Three slotted optical sensors along a slide's side tell where its carriage is. We need the piece on the carriage that interrupts their beams. Heights count from the slide's mounting face, and distances outward from the side face of the carriage's ear.

The ear has two M5 threads, 50 mm apart along the travel, at height 60.5 mm, and its lower edge is at height 50. The sensors' slots are 5 mm wide and centred 7.2 mm out. They open upward at height 45.2 and have their floor at 36.2. The slide's own wall lies just inside the sensors, up to height 47.

Each limit sensor stands 10 mm beyond the end of the stroke and must trip when the carriage is 1 mm past that end. Speed is up to 600 mm/s; nothing touches the piece in use. One per slide, 1,200 a year.

The blade's width follows from the limits. A sensor 10 mm beyond the stroke must trip at 1 mm, so the blade reaches 9 mm to each side of the carriage's middle and is 18 mm wide.

It is laser-cut from 2 mm S355, bent and zinc plated: stiff enough not to flutter in a 5 mm slot, and it needs no tool of its own. The slots lie outside the ear's face, so two 45° bends set the blade out by 6.2 mm. That puts it in the middle of the slot with 1.5 mm on each side. The first bend starts just below the foot, at height 53.6, so the foot stays flat on the ear.

The blade ends at height 38, 1.8 mm above the slot's floor and 7.2 mm deep in the slot. The foot is 62 x 13 mm, with two 5.5 mm holes for the M5 screws.

CAD program (build123d, mm):

```python
"""Flag. Its back lies on y = 0."""

import math
from build123d import *

CLEAR = {3: 3.4, 4: 4.5, 5: 5.5, 6: 6.6}
BASE_W = 135
SIDE = BASE_W / 2
EAR_OUT = 67
FLAG_PITCH, FLAG_SCREW_H = 50, 60.5
SENSOR_W = 13.4
FLAG_T, FLAG_R, FLAG_L, FLAG_W, FLAG_CORNER, BLADE_W, BLADE_LOW = 2, 3, 62, 13, 2, 18, 38  # the blade cuts a limit's beam from 1 to 19 past the stroke
BLADE_Y = SIDE + SENSOR_W / 2
JOG_H, JOG_ANGLE, JOG = 51.5, 45, BLADE_Y - FLAG_T / 2 - EAR_OUT  # the blade is set out into the sensors' slots
JOG_LOW = JOG_H - JOG / math.tan(math.radians(JOG_ANGLE))


def both(*spots):
    """Each spot, and its mirror image across the first coordinate."""
    return [(side * a, b) for a, b in spots for side in (-1, 1)]


def profile(corners):
    """A sketch through corners, rounded where they give a radius."""
    with BuildSketch() as sketch:
        Polygon(*[p[:2] for p in corners], align=None)
        for radius in sorted({p[2] for p in corners if len(p) > 2}):
            fillet([v for v in sketch.vertices() if any(p[2:] == (radius,) and math.dist((v.X, v.Y), p[:2]) < 1e-4 for p in corners)], radius)
    return sketch.sketch


bend, mitre = FLAG_R + FLAG_T, FLAG_T * math.tan(math.radians(JOG_ANGLE / 2))
with BuildPart() as flag:
    with BuildSketch(Plane.YZ):
        add(profile([(0, FLAG_SCREW_H), (0, JOG_H, bend), (JOG, JOG_LOW, FLAG_R), (JOG, BLADE_LOW), (JOG + FLAG_T, BLADE_LOW),
                     (JOG + FLAG_T, JOG_LOW + mitre, bend), (FLAG_T, JOG_H + mitre, FLAG_R), (FLAG_T, FLAG_SCREW_H)]))
    extrude(amount=BLADE_W / 2, both=True)
    with BuildSketch(Plane.XZ):
        with Locations((0, FLAG_SCREW_H)):
            RectangleRounded(FLAG_L, FLAG_W, FLAG_CORNER)
        with Locations(*both((FLAG_PITCH / 2, FLAG_SCREW_H))):
            Circle(CLEAR[5] / 2, mode=Mode.SUBTRACT)
    extrude(amount=-FLAG_T)

result = flag.part
```
